Treading a press's pedal draws a rod down 50 mm. This part, hinged on the rod, must pull a latch open, be knocked off it by the crankshaft, and not catch again until the pedal is up.

Datum: its hinge pin with the pedal up; x to the rear, y up.
- Hinge: 20 mm pin in a fork slot 20.3 mm wide.
- Latch pin: 16 mm, at (0, 325). For continuous running it is moved to (24, 325) and must then stay caught.
- Cam: a 300 mm disc, 45 mm wide, turning about (-460, 555). Its rear edge is at x = -330 at rest and -290 at most.
- The part must fall toward the cam by its own weight.
- Pull: 250 N in use, 1.3 kN if the latch jams and someone stamps.
- 37 strokes a minute, in dust and grease.
- Yearly need: 40.

The shape follows from three contacts, so I cut it from one plate. A ledge 4 mm above the latch pin pulls it down. A finger reaches forward to the cam, and its weight keeps it there.

With the pedal down, the cam's 40 mm acts 605 mm above the hinge and moves the ledge, 337 mm up, by 22 mm. The ledge ends 10 mm in front of the pin's centre, so 18 mm frees it. At the rear position the same push still leaves the pin covered. The finger is 155 mm long, so it meets the cam with the pedal up or down.

Above the ledge a nose 65 mm long rests against the returned pin, and bars a new catch until the rod has risen.

The stem is 32 mm wide. A jammed latch bends it with 1.3 kN x 52 mm, about 20 MPa. I use C45, laser-cut, hardened at ledge and finger, and ground to 19.5 mm for 0.8 mm of play in the fork.

CAD program (CadQuery, mm):

```python
"""Trip hook. It draws the latch open by the latch pin. Its weight lays its finger on the cam, which pushes it off on the down stroke; it hooks on again only with the pedal up."""

import math
import cadquery as cq


def polar(r, angle, centre=(0, 0)):
    return centre[0] + r * math.cos(math.radians(angle)), centre[1] + r * math.sin(math.radians(angle))


CRANK_Z = 2495
CAM_D, CAM_THROW = 300, 20  # the cam on the crankshaft, which knocks the trip hook off
LEVER_H = 40
FACED_T = 19.5
TAIL_Z = 2265
ROD_Y = 460
ROD_D = 20
CATCH, CATCH_SHIFT = (16, 58, 12, 18), 24  # latch pin, which is screwed into the latch: diameter, its reach, thread, its length; in the latch's rear hole the press runs on
HOOK_Z = 1940
HOOK_BITE = 10
HOOK_GAP = 4
HOOK_W = 32
HOOK_NOSE = (65, 5)
FINGER = (-65, 90)


def slab(points, thickness):
    """A polygon, extruded; a third number rounds that corner."""
    body = cq.Workplane("XY").polyline([p[:2] for p in points]).close().extrude(thickness)
    for u, v, r in (p for p in points if len(p) > 2):
        body = body.edges("|Z").edges(cq.selectors.NearestToPointSelector((u, v, thickness / 2))).fillet(r)
    return body


HOOK_LEDGE, FINGER_FACE = TAIL_Z + CATCH[0] / 2 + HOOK_GAP - HOOK_Z, CAM_D / 2 - CAM_THROW - ROD_Y

half, throat, (low, high) = LEVER_H / 2, CATCH_SHIFT + CATCH[0] / 2 + HOOK_GAP, (CRANK_Z - HOOK_Z + z for z in FINGER)
brow, knee = polar(HOOK_NOSE[0], 90 + HOOK_NOSE[1], (-HOOK_BITE, HOOK_LEDGE)), HOOK_LEDGE - 70

hook = slab([(half, 0), (throat + HOOK_W, knee, 60), (throat + HOOK_W, brow[1] + 12, 25), (FINGER_FACE + HOOK_W, low + 27, 25), (FINGER_FACE + HOOK_W, high, 10), (FINGER_FACE, high, 10), (FINGER_FACE, low, 10),
             (*brow, 10), (-HOOK_BITE, HOOK_LEDGE), (throat, HOOK_LEDGE, 4), (throat, knee, 40), (-half, 0)], FACED_T)
hook = hook.union(cq.Workplane("XY").circle((LEVER_H + 10) / 2).extrude(FACED_T))
hook = hook.cut(cq.Workplane("XY").circle(ROD_D / 2).extrude(FACED_T))

result = hook
```
